Two AAA cells lie side by side in a toy, 10.5 mm apart, and need joining in series at one end of their bay. Peak current is 1 A.

The plastic base has a slot for the contact, open at the bottom, 17.6 mm wide, 9.4 mm high and 0.53 mm deep. Toward the cells it is open over its middle 15.3 mm, so that a lip at each side holds the contact's edge; a third lip, 2 mm wide, covers the top 0.8 mm between the cells. The cells' axes are 5.4 mm above its lower end. The cells stop against the bay's end wall, and the back of the slot lies 1.05 mm behind that wall's face.

One cell presents its plus pip, which stands out at least 0.8 mm. That contact must not touch the flat end of a cell put in backwards. The other cell rests on a coil spring, 4 mm outside and 3.2 mm inside, which is soldered on beforehand. The contact is pushed in by hand and must stay there through years of cell changes. 50,000 a year.

A plate 0.3 mm thick against the back of the slot has its face 0.75 mm behind the bay wall. A dimple 0.25 mm high on the cell's axis brings the contact to 0.5 mm. The 0.8 mm pip reaches it with 0.3 mm to spare, and a flat end stops short.

The second dimple is the same height, 2.5 mm across at its foot. It stands inside the 3.2 mm spring and centres it for soldering. With two equal dimples the blank is symmetrical.

The plate is 17.3 mm wide and slides in easily. A barb on each edge widens it to 17.9 mm, so each side bites 0.15 mm into the plastic of the 17.6 mm slot. Cut upper corners lead it in.

At this volume it is stamped from DC01 sheet, with the dimples embossed in the same tool. Nickel plating keeps the contact clean and takes solder.

The model, in build123d:

```python
"""Cell bridge. x = 0 is midway between the cells, z = 0 the plate's back, and y = 0 its lower edge, 0.1 above the slot's lower end.
CELL_Z and CONTACT_Z are heights above the ground that the toy stands on."""

from build123d import *

SIDES = (1, -1)
CELL_PITCH = 10.5
CELL_Z = 10.2
CONTACT_T = 0.3
CONTACT_W = 6.8
CONTACT_BARB = 0.3
CONTACT_Z = 4.9
CONTACT_H = 9.2
DIMPLE_D, DIMPLE_H, DIMPLE_AT = 2, 0.25, CELL_Z - CONTACT_Z


def outline(*corners):
    """A flat face through the corners, looking up."""
    face = Face(Wire.make_polygon([Vector(*tuple(c)[:2]) for c in corners]))
    return face if face.normal_at().Z > 0 else -face


def contact_plan(width):
    """A contact plate with a barb on each edge; y = 0 is its lower edge"""
    edge, barb = width / 2, width / 2 + CONTACT_BARB
    half = [(edge, 0), (edge, 2), (barb, 2.2), (barb, 3), (edge, 4.5), (edge, CONTACT_H - 0.8), (edge - 0.8, CONTACT_H)]
    return half + [(-x, y) for x, y in reversed(half)]


CONTACT_CORNER = 0.2
BRIDGE_DIMPLES = [(s * CELL_PITCH / 2, DIMPLE_AT) for s in SIDES]


def dimples(places, z):
    """Embossed on a cell's axis: one meets the plus pip of an IEC LR03 cell, or stands inside the spring"""
    return [Solid.make_cone(DIMPLE_D / 2 + DIMPLE_H, DIMPLE_D / 2, DIMPLE_H, Plane((*p, z))) for p in places]


with BuildPart() as bridge:
    with BuildSketch() as blank:
        add(outline(*contact_plan(CELL_PITCH + CONTACT_W)))
        fillet(blank.vertices(), CONTACT_CORNER)
    extrude(amount=CONTACT_T)
    add(dimples(BRIDGE_DIMPLES, CONTACT_T))
    add(dimples(BRIDGE_DIMPLES, 0), mode=Mode.SUBTRACT)

result = bridge.part
```
